- The turning cross of a crib mobile: it hangs from a wind-up movement and carries five toy animals on cords. 1,000 a year.
- Above: a hook of 3.5 mm wire, which turns slowly and is the only support.
- Below: one animal at the centre, 90 mm across, and four spaced evenly around it, each of these about 26 g with its fittings and up to 75 mm across. Cords are 1.5 mm thick, knotted on top.
- At each outer cord sits a 20 mm bead of about 4 g. It has a 4.6 mm socket that runs 5.2 mm past the bead's cross hole, and the cord goes through that hole.
- Keep within 210 mm of the turning axis.
- It must hang level and be bright to look at from beneath.

Four arms on a round hub make one ABS moulding, coloured right through. The cords hang 175 mm from the axis, which puts neighbours 247 mm apart, so 75 mm animals swing without meeting.

Each arm is a 4.5 mm rod that bows down 22 mm to its cord hole. The tip runs 5 mm past that 2 mm hole and into the bead's socket, so the cord pins the bead as well. A tip load of 30 g, or 0.3 N, gives 0.3 x 163 / 8.95 = 5.5 MPa at the hub. The arm sags about 10 mm; all four sag alike. Such arms are not meant to be pulled.

The 24 mm hub is cored from below to walls of about 3 mm, so it cools evenly; only its open rim is thinner, at 1.8 mm. Two holes in it take the middle cord. A flat tab on top has a 6 mm eye for the hook, above the arms, so the cross hangs stably. The mould parts along the arms' middle, and a slide forms the eye.

The model, in CadQuery:

```python
"""Carrier."""

import math

import cadquery as cq

SIDES = (-1, 1)
HUB_D = 24
HANGER_UP = 19
CARRIER_R = 175
CARRIER_DROOP = 22
CARRIER_ROD = 4.5
CORD_HOLE = 2
TIP_OVER = 5


def carrier_bow():
    """The centre line of one of the carrier's arms, from the hub outward."""
    return cq.Edge.makeTangentArc(
        cq.Vector(0, 0, 0), cq.Vector(1, 0, 0), cq.Vector(CARRIER_R, 0, -CARRIER_DROOP)
    )


bow, r = carrier_bow(), HUB_D / 2
end = bow.positionAt(1)
tip = cq.Edge.makeLine(end, end + bow.tangentAt(1) * TIP_OVER)
arm_cord = (
    cq.Workplane("YX", origin=(CARRIER_R, 0, 0)).circle(CORD_HOLE / 2).extrude(2 * HUB_D)
)
arm = (
    cq.Workplane("YZ")
    .circle(CARRIER_ROD / 2)
    .sweep(cq.Wire.assembleEdges([bow, tip]), transition="transformed")
    .faces(">X")
    .edges()
    .fillet(2)
    .cut(cq.Workplane("XY").box(2 * (r - 2), HUB_D, HUB_D))  # starts within the hub's wall
    .cut(arm_cord)
)

bend = (r - 3) * math.sqrt(0.5)
core = (
    cq.Workplane("XZ")
    .moveTo(0, r - 3)
    .lineTo(0, -r)
    .lineTo(r - 2.8, -r)
    .lineTo(r - 3, 0)
    .threePointArc((bend, bend), (0, r - 3))
    .close()
    .revolve(360, (0, 0, 0), (0, 1, 0))
)
part = (
    cq.Workplane("XY")
    .sphere(r, angle1=-25, angle2=90)
    .cut(core)  # cored from below
    .rotate((0, 0, 0), (0, 0, 1), 45)  # the seam lies between two arms
)
for turn in range(4):
    part = part.union(arm.rotate((0, 0, 0), (0, 0, 1), 90 * turn))

hanger = (
    cq.Workplane("XY", origin=(0, 0, r - 2.5))
    .rect(12, 3.6)
    .extrude(HANGER_UP + 5 - (r - 2.5), taper=1)
)
eye = cq.Workplane("XZ", origin=(0, r, HANGER_UP - 1)).circle(3).extrude(HUB_D)
cords = (
    cq.Workplane("XY")
    .pushPoints([(0, s * HUB_D / 5) for s in SIDES])
    .circle(CORD_HOLE / 2)  # for the cords
    .extrude(HUB_D)
)

result = part.union(hanger).cut(eye).cut(cords)
```
